- A mask aligner's exposure shutter is a blade on a small air cylinder. This part holds the cylinder on the wall that has the light port.
- Datum: the port's centre, on the wall's front face.
- Wall: upright, 10 mm thick; it can be drilled and reached from behind. The lamp housing later stands 2 mm behind it, so screw heads must be sunk in the wall.
- Cylinder: 27.5 mm square, lying level with the port. Its axis is 16 mm in front of the wall and its front face 52 mm left of the datum. Two M3 screws run through its length, at opposite corners, 8 mm from the axis both ways: one low and away from the wall, the other high and next to it.
- Rod: 6 mm, stroke 25 mm to the right.
- Blade: 30 mm wide. When open, its foot comes back to 7.5 mm from the cylinder's face, and its long leg runs 0.3 mm from the wall.
- Load: 37 N along the rod if the blade jams shut: the air pulls with 42 N, and the cylinder's spring holds back 5 N.
- Stray ultraviolet light and warmth from the lamp.
- Yearly number: 50.

The open blade comes back almost to the cylinder, so the bracket must hold the cylinder and still leave room in front of it. I make it a shallow channel, milled from 6061 plate and anodised black against stray light.

The block is 31 x 56 x 10 mm. A channel 34 mm wide and 6 mm deep runs through it toward the wall. The 30 mm blade lies in it with 2 mm at each side, and its foot stays 3.5 mm off the floor.

The remaining 4 mm web takes the cylinder's two M3 screws, with eight turns of thread each, and has a 7 mm hole for the rod. If the blade jams, 37 N bends the web over 34 mm: 37 x 34 / 4 = 315 N mm on (31 − 7) x 4² / 6 = 64 mm³, or 5 MPa.

The two full-thickness sides each take an M4 x 12 screw from behind the wall. Its head is sunk 4.5 mm, which leaves 5.5 mm of wall under it and 6.5 mm of screw in the thread.

The part in build123d (millimetres):

```python
"""Shutter bracket.

The origin is on the cylinder's axis at its front face: 52 mm left of the port's centre and 16 mm in front of the wall.
z points right, along the rod, x toward the wall and y up.
"""

from copy import copy
from build123d import *

UP = (0, 0, 1)
DOWN = (0, 0, -1)
RIGHT = (1, 0, 0)
BACK = (0, 1, 0)
ORIGIN = (0, 0, 0)
CUT = Mode.SUBTRACT
PITCH = {3: 0.5, 4: 0.7, 5: 0.8, 6: 1, 8: 1.25, 12: 1.75}
SCREW_LENGTHS = (6, 8, 10, 12, 16, 20, 25, 30, 35, 40, 45, 50, 55, 60, 65, 70)


class Span:
    """The room that a piece takes: (from, to) along each axis, or one number for that much to both sides."""

    def __init__(self, x, y, z):
        self.x, self.y, self.z = (tuple(sorted(a)) if isinstance(a, tuple) else (-a, a) for a in (x, y, z))
        (self.x0, self.x1), (self.y0, self.y1), (self.z0, self.z1) = self.x, self.y, self.z
        self.xm, self.ym, self.zm = (sum(a) / 2 for a in (self.x, self.y, self.z))
        self.size = self.dx, self.dy, self.dz = tuple(b - a for a, b in (self.x, self.y, self.z))
        self.origin = (self.xm, self.ym, self.z0)


class Screws:
    """A pattern of screws. The points lie on the tapped face, way points to the heads, grip is what they clamp, sink the counterbore."""

    def __init__(self, d, points, way, grip, sink=0, bite=None, head="Cap", length=None):
        self.d, self.grip, self.sink, self.head = d, grip, sink, head
        self.length = length or next(n for n in SCREW_LENGTHS if n >= grip + (bite or 1.4 * d))
        self.seats = [facing(point, way) for point in points]

    def on(self, *places):
        """The same pattern at each of these places."""
        moved = copy(self)
        moved.seats = [place * seat for place in places for seat in self.seats]
        return moved


def facing(point, way, across=None):
    """A place whose z axis points that way."""
    return Plane(point, x_dir=across or (BACK if abs(Vector(way).normalized().X) > 0.999 else Vector(way).cross(Vector(RIGHT)).cross(Vector(way))), z_dir=way).location


def grid(xs, ys, zs):
    many = lambda a: a if isinstance(a, (tuple, list, range)) else (a,)
    return [(x, y, z) for x in many(xs) for y in many(ys) for z in many(zs)]


def pair(half, middle=0):
    return (middle - half, middle + half)


CYLINDER_DEAD = 35
CYLINDER_ROD = 6
CYLINDER_HOLES = [(-8, -8, 0), (8, 8, 0)]
SHUTTER_STROKE = 25
SHUTTER_BRACKET = Span((-15, 16), 28, (0, 10))
SHUTTER_BRACKET_SCREWS = Screws(4, grid(SHUTTER_BRACKET.x1, pair(22.5), SHUTTER_BRACKET.zm), RIGHT, 5.5, sink=4.5)
SHUTTER_SCREWS = Screws(3, CYLINDER_HOLES, DOWN, CYLINDER_DEAD + SHUTTER_STROKE - 4, sink=4, bite=4)


def outline_face(points):
    """A face through corners (u, v) or (u, v, radius)."""
    with BuildSketch() as sketch:
        with BuildLine():
            Polyline(*[p[:2] for p in points], close=True)
        make_face()
        for u, v, radius in (p for p in points if len(p) > 2 and p[2]):
            fillet(sketch.vertices().sort_by_distance((u, v, 0))[0], radius)
    return sketch.face()


def prism(axis, points, ends, mode=Mode.ADD):
    """An outline extruded along an axis. Its corners are (y, z) along X, (x, z) along Y and (x, y) along Z."""
    plane, way = {"X": (Plane.YZ.offset(ends[0]), RIGHT), "Y": (Plane.XZ.offset(-ends[0]), BACK), "Z": (Plane.XY.offset(ends[0]), UP)}[axis]
    add(Solid.extrude(plane * outline_face(points), Vector(way) * (ends[1] - ends[0])), mode=mode)


def block(span, radius=0, axis="Z", mode=Mode.ADD):
    """A box, with its edges along one axis rounded."""
    (u0, u1), (v0, v1), ends = {"X": (span.y, span.z, span.x), "Y": (span.x, span.z, span.y), "Z": (span.x, span.y, span.z)}[axis]
    if radius:
        prism(axis, [(u0, v0, radius), (u1, v0, radius), (u1, v1, radius), (u0, v1, radius)], ends, mode)
    else:
        blocks([span], mode)


def blocks(spans, mode=Mode.ADD):
    add([Solid.make_box(*s.size, Plane((s.x0, s.y0, s.z0))) for s in spans], mode=mode)


def pocket(span, radius=0, axis="Z"):
    block(span, radius, axis, CUT)


def rod(d, ends, places=(ORIGIN,), way=UP, mode=Mode.ADD):
    """Cylinders from one end to the other, measured from each point that way, or along each place's z axis."""
    places = [p if isinstance(p, Location) else facing(p, way) for p in places]
    add([Solid.make_cylinder(d / 2, ends[1] - ends[0], Plane(p * Pos(0, 0, ends[0]))) for p in places], mode=mode)


def bore(d, ends, places=(ORIGIN,), way=UP):
    rod(d, ends, places, way, CUT)


def tap(*patterns, through=0):
    """Tapped holes for these screws: the thread runs two pitches past the tip and the drill two further, or right through a plate that thick."""
    for screws in patterns:
        pitch = PITCH[screws.d]
        depth = through or screws.length - screws.grip + 2 * pitch
        bore(screws.d, (-depth, 0), screws.seats)
        if not through:
            bore(screws.d - pitch, (-depth - 2 * pitch, -depth), screws.seats)


with BuildPart() as part:
    block(SHUTTER_BRACKET)
    pocket(Span(SHUTTER_BRACKET.x, 17, (4, SHUTTER_BRACKET.z1)))  # the open blade lies in it
    bore(CYLINDER_ROD + 1, SHUTTER_BRACKET.z)
    tap(SHUTTER_SCREWS, through=4)
    tap(SHUTTER_BRACKET_SCREWS)

result = part.part
```
